The skids of a small indoor quadcopter are 3 mm aluminium rods that end bluntly and would catch on carpet edges and cables in a drifting landing. Design the piece that finishes each end. From the face of the landing leg, 13.5 mm of rod sticks out, its axis 3 mm above the floor, and the piece must stay on when it is knocked or dragged. Forty are needed a year.

The rod's axis is only 3 mm up, so the cap may be at most 6 mm across. I make it 5 mm square, which leaves 0.5 mm under it on a flat floor: it touches only when the aircraft lands nose or tail down, or meets an edge.

It is milled from 5 mm aluminium 6061-T6 plate, first the outline and then the bore from its end, and anodised black. The 3.1 mm bore leaves 0.05 mm all round for glue and a wall of 0.95 mm at its thinnest. It is 12 mm deep, four rod diameters, so a sideways knock is taken by the bore and not by the glue alone. With the rod fully home, a 1.5 mm gap remains to the leg. The bore ends in a plain drill cone.

A carpet edge is 5 to 10 mm high. A turned nose, tapered round the rod's axis, would ride over only about 2 mm in a level slide and stop at anything higher, so the cap ends in an upturned toe, 3 mm thick. From 13 mm out, its underside rises at 45° from 0.5 to 12.3 mm above the floor: a 10 mm edge meets the slope with 2.3 mm to spare, and the cap rides up over it. The toe makes the cap 25.1 mm long, and is why it is milled and not turned.

One shape serves every end. A 0.5 mm strip laid under the flat underside holds the toe upright while the glue sets. A sideways knock on the toe also twists the cap on its rod, which the glue alone resists, so it is epoxy on roughened faces: 50 N at 12 mm from the axis is 0.6 N m and shears it at 3.5 MPa, where it bears over 10.

The leg's foot stands on the floor, 0.5 mm lower than the cap, and the carpet edge could catch there next. Past that leg it slides along the rod, whose underside is 1.5 mm higher than the feet, and meets the inner face of the other leg's foot. I ask the leg's designer to chamfer the foot's lower edge by 0.8 mm at the outer face and by 1.5 mm, up to the rod, at the inner one.

The part in build123d (millimetres):

```python
"""Skid cap. Its open end is at z = 0, 1.5 mm out from the leg's face; its toe points to +z, away from the leg, and turns up toward +y."""

import math
from build123d import *

CAP_W = 5  # square; the plate's thickness
CAP_BORE = 3.1
CAP_DEEP = 12
TOE_FROM = 13  # here the underside starts to rise, at 45°
TOE_RISE = 12.5  # to the tip's corner, before it is rounded
TOE_T = 3
TOE_ROUND = 1
CAP_EDGE = 0.5

half, bore, step = CAP_W / 2, CAP_BORE / 2, TOE_T / math.sqrt(2)
tip = (TOE_RISE - half, TOE_FROM + TOE_RISE)
with BuildPart() as cap:
    with BuildSketch(Plane.YZ.offset(-half)) as side:
        Polygon((half, 0), (half, TOE_FROM + CAP_W - 2 * step), (tip[0] + step, tip[1] - step), tip, (-half, TOE_FROM), (-half, 0), align=None)
        fillet(side.vertices().sort_by(Axis.Y)[-4:], TOE_ROUND)
    extrude(amount=CAP_W)
    chamfer(cap.edges().filter_by(Axis.X, reverse=True).sort_by(Axis.Z)[2:], CAP_EDGE)  # all but the open end, which keeps its full wall
    with BuildSketch(Plane.XZ):
        Polygon((0, 0), (bore, 0), (bore, CAP_DEEP), (0, CAP_DEEP + bore / math.tan(math.radians(59))), align=None)
    revolve(axis=Axis.Z, mode=Mode.SUBTRACT)

result = cap.part
```
